A surgeon must be able to shut off the gas to an arm's release valve with a quarter turn, so that a knock can't free the arm. Design the turning member; 150 a year.

Datum: centre of the 2 mm gas passage, z outward along a 6.0 mm blind bore that crosses it. The bore runs from z = -5.5 to the valve block's face at z = 9.6. At z = 0 a rubber tube, 4 mm outside and 2 mm inside, is pressed against the member's side and seals on it.

Outside the block is the handle's wall, from z = 10.5 to 13, with a slot 6.3 mm wide that is open at one end. Block and member go in together. On the wall, 4.25 mm from the axis in both directions, a 2.5 mm pin stands 3.5 mm proud and is there to end the turn. Pressure is up to 0.85 MPa, and gloved fingers must feel the position.

The rubber seat wants a smooth round surface, so this is a turned 303 stainless plug, 5.96 mm in diameter, with a 2 mm cross hole. Turned by 90 degrees it shows the seat a closed side. An O-ring groove at z = 4.5 keeps gas from leaking out along the bore.

Gas behind the plug can push with 0.85 MPa x 28 mm² = 24 N. A groove at z = 9.65 to 10.4 takes a 4 mm retaining clip, which lies between block and wall and is trapped both ways, with nothing to fasten.

Outside, a wing 14 mm long, 6 mm wide and 8.5 mm high gives the fingers a hold and shows the position. Half its width plus the pin's radius is 3 + 1.25 = 4.25 mm, so its flat sides meet the pin at exactly 0 and 90 degrees. The wing is milled from the turned head, then tumbled.

The cross hole runs along the wing's 14 mm, so the wing lies in line with the passage when the gas is open and across it when shut. On other quarter-turn cocks, too, in line means open; with the hole across the wing, a surgeon could take an open cock for a shut one. With the pin where the brief's handle has it, the cock would shut anticlockwise, seen from outside; a surgeon who turned it clockwise, as other cocks shut, would meet the pin with the gas still open. So the handle's designer is asked to move the pin 2 x 4.25 = 8.5 mm along the gas passage, to the same place on the axis's other side. There it still ends the turn at open and at shut, and clockwise shuts.

CAD program (OpenSCAD, mm):

```openscad
// Lock cock. A quarter turn shuts the feed, so that a knock on the release valve frees nothing. z runs outward from the centre of the gas passage, in the middle of the handle.

$fn = 96;

RUN = 0.04;  // running clearance, off the shaft's diameter
LEAD = 0.5;  // lead-in chamfer
POINT = 0.5 / tan(59);  // height of a 118 degree drill point, in diameters
GLAND = [0.8, 1.3];  // 1 mm O-ring cord: depth and width of its groove
FOREARM_W = 26;
CLEAR = 0.05;  // beside faces that slide past each other
VALVE_DRILL = 2;
COCK_D = 6;
COCK_SEAL_Y = 4.5;
COCK_CLIP_Y = -10.4;
WING_D = 14;
WING_W = 6;
WING_H = 8.5;
WING_EDGE = 1.5;  // chamfer around the wing's top
COCK_END = 4.5;
eps = 0.01;

d = COCK_D - RUN;
wall = FOREARM_W / 2 + CLEAR;
end = -COCK_END;
top = wall + WING_H;

module ring(inner, outer, z0, z1) {
    rotate_extrude()
        translate([inner / 2, z0])
            square([(outer - inner) / 2, z1 - z0]);
}

// A hole down from z = 0 that ends in the drill's point, or flat (through holes too).
module drilled(d, depth, point = true) {
    rotate_extrude()
        polygon([
            [0, 2],
            [d / 2, 2],
            [d / 2, -depth],
            [0, -depth - (point ? POINT * d : 0)]
        ]);
}

// Groove in a shaft for an O-ring that seals in `bore`.
module seal_groove(bore, z) {
    depth = GLAND[0];
    width = GLAND[1];
    ring(bore - 2 * depth, bore + 1, z - width / 2, z + width / 2);
}

module body() {
    rotate_extrude()
        polygon([
            [0, end],
            [d / 2 - LEAD, end],
            [d / 2, end + LEAD],
            [d / 2, wall],
            [WING_D / 2, wall],
            [WING_D / 2, top - WING_EDGE],
            [WING_D / 2 - WING_EDGE, top],
            [0, top]
        ]);
}

module cock() {
    difference() {
        body();
        seal_groove(COCK_D, COCK_SEAL_Y);
        ring(4, COCK_D, -COCK_CLIP_Y - 0.75, -COCK_CLIP_Y);  // DIN 6799 clip
        for (side = [1, -1])
            translate([side * WING_W, 0, wall + WING_H / 2])
                cube([WING_W, WING_D, WING_H + 2 * eps], center = true);
        // along the wing, which so lies in line with the gas when open
        translate([0, COCK_D / 2, 0])
            rotate([-90, 0, 0])
                drilled(VALVE_DRILL, COCK_D, point = false);
        translate([0, 0, top])
            drilled(3, 1);
    }
}

cock();
```
